- Keeps cut grass and stones out of a belt drive that runs under a mower deck, just above the knives.
- Datum: the cutter axis at the deck's underside. The deck closes the top and can take M6 screws from below.
- Engine pulley: 110 mm over the belt, on the datum axis. Alternator pulley: 79 mm diameter, its axis 125 to 163 mm behind. Both reach 27.5 mm down.
- The alternator's shaft end reaches 36.5 mm down.
- A 70 mm hub runs down from the engine pulley to the knife carrier, a bar 400 mm long and 60 mm wide with its top 61.5 mm down. One M10 bolt from below holds both on the engine's shaft.
- Knife bolts circle at 170 mm radius, their ends 47 mm down.
- Bolt heads, 18 mm across, sit on the deck 101.5 mm ahead of the datum and at ±78 mm beside the alternator's axis.
- Must come off for belt changes. 500 a year.

Height is the tight direction. The alternator's shaft ends 36.5 mm down and the knife bolts pass at 47 mm. A 2 mm floor from 39.5 to 41.5 mm leaves 3 mm above and 5.5 mm below.

The guard is a tray, folded up on all four sides from S235 sheet. Inside it measures 120 mm across and reaches from 60 mm ahead of the cutter axis to 208 mm behind. That keeps 5 mm or more round both pulleys, also with the alternator fully back. At 124 mm outside, it passes between the alternator's bolt heads.

Only the hub goes through the floor, in a 74 mm hole with 2 mm all round. The side walls end 0.5 mm short of the deck, so the flanges at the two ends seat first. These are 22 mm long, and four M6 screws through them hold the guard. The knife carrier can't pass the 74 mm hole, so for a belt change the cutter comes off first, then the guard.

Folding needs a 6 mm cut-out at each corner of the floor, which would let small stones and clippings through. Weld fills all four, over a copper backing, before coating. The end walls keep their full width up through the flanges, 0.5 mm short of each side wall. Narrowed at the upper bends, they would leave gaps 4 mm wide and 6 mm high under the deck.

Laser cutting and folding need no tool, and powder coat protects it from wet grass.

The model, in build123d:

```python
"""Belt guard. A tray that the deck closes; only the cutter's hub passes through its floor, which lies on z = 0.
x runs to the rear, with the cutter axis at x = 35; the deck's underside is at z = 41.5."""

import math
from build123d import *

LEFT, RIGHT = SIDES = (-1, 1)
UP = (Align.CENTER, Align.CENTER, Align.MIN)
CLEAR = {3: 3.4, 4: 4.5, 5: 5.5, 6: 6.6, 8: 9, 10: 11, 12: 13}  # clearance holes
CORNER_GAP = 0.5  # where two folded walls meet
DECK_Z = 236
DECK_T = 2.5
ENGINE_X = 35
GUARD_X, GUARD_Y, GUARD_FLANGE, GUARD_Z, GUARD_T, GUARD_SCREW_Y = (-27, 245), 62, 22, 192, 2, 40
CUTTER_HUB_D = 70


def profile(*corners):
    """A closed outline through corners (x, y) or (x, y, radius)."""
    points, arcs = [Vector(c[:2]) for c in corners], []
    for a, b, c, corner in zip(points[-1:] + points, points, points[1:] + points[:1], corners):
        r, u, v = (corner[2] if len(corner) > 2 else 0), (a - b).normalized(), (c - b).normalized()
        half = math.radians(u.get_angle(v)) / 2
        arcs.append((b + u * r / math.tan(half), b + (u + v).normalized() * r * (1 / math.sin(half) - 1), b + v * r / math.tan(half)) if r else (b,))
    with BuildSketch() as sketch:
        with BuildLine():
            for arc, following in zip(arcs, arcs[1:] + arcs[:1]):
                if len(arc) == 3:
                    ThreePointArc(*arc)
                if (following[0] - arc[-1]).length > 1e-6:
                    Line(arc[-1], following[0])
        make_face()
    return sketch.sketch


def folded(t, *corners):
    """The section of a sheet that lies left of the line through corners; a corner's third number is its inner radius."""
    points = [Vector(c[:2]) for c in corners]
    ways = [(b - a).normalized() for a, b in zip(points, points[1:])]
    near, far = [], []
    for p, corner, u, v in zip(points, corners, ways[:1] + ways, ways + ways[-1:]):
        q = p + Vector(-u.Y - v.Y, u.X + v.X) * t / (1 + u.dot(v))
        radii = (0, 0) if len(corner) < 3 else (corner[2] + t, corner[2]) if u.cross(v).Z > 0 else (corner[2], corner[2] + t)
        near.append((p.X, p.Y, radii[0]))
        far.append((q.X, q.Y, radii[1]))
    return profile(*near, *far[::-1])


def pan(xs, half, t, ends, sides, flange=0):
    """A sheet on z = 0 between xs and to +-half, with its ends and sides folded up so high; the ends may have a flange folded outward."""
    rims = [[(x + way * flange, high - t), (x, high - t, t)] if flange else [(x, high)] for way, x, high in zip(SIDES, xs, ends)]
    with BuildPart() as part:
        with BuildSketch(Plane.XZ):
            add(folded(t, (xs[0], 4 * t), (xs[0], 0, t), (xs[1], 0, t), (xs[1], 4 * t)))
        extrude(amount=half - 3 * t, both=True)
        with BuildSketch(Plane.YZ.offset(sum(xs) / 2)):
            add(folded(t, (-half, sides), (-half, 0, t), (half, 0, t), (half, sides)))
        extrude(amount=(xs[1] - xs[0]) / 2 - 3 * t, both=True)
        for way, x, rim in zip(SIDES, xs, rims):  # the walls close the corners above the reliefs, and the flanges are as wide as the end walls
            with Locations((sum(xs) / 2, way * (half - t / 2), 3 * t)):
                Box(xs[1] - xs[0], t, sides - 3 * t, align=UP)
            with BuildSketch(Plane.XZ):
                add(folded(t, *[*rim, (x, 3 * t)][::-way]))
            extrude(amount=half - t - CORNER_GAP, both=True)
            with Locations(*[(x - way * 1.5 * t, s * (half - 1.5 * t), 0) for s in SIDES]):  # weld fills the reliefs, as thick as the sheet
                Box(3 * t, 3 * t, 3 * t, align=UP)
            with Locations(*[(x - way * 2 * t, s * (half - 2 * t), t) for s in SIDES]):
                Box(2 * t, 2 * t, 2 * t, align=UP, mode=Mode.SUBTRACT)
    return part.part


GUARD_SCREWS = [(x + way * (GUARD_FLANGE - 9), s * GUARD_SCREW_Y) for way, x in zip(SIDES, GUARD_X) for s in SIDES]

high = DECK_Z - DECK_T - GUARD_Z
with BuildPart() as guard:
    add(pan(GUARD_X, GUARD_Y, GUARD_T, (high, high), high - CORNER_GAP, GUARD_FLANGE))
    with Locations((ENGINE_X, 0, GUARD_T)):
        Hole(CUTTER_HUB_D / 2 + 2)
    with Locations(*[(*at, high) for at in GUARD_SCREWS]):
        Hole(CLEAR[6] / 2)

result = guard.part
```
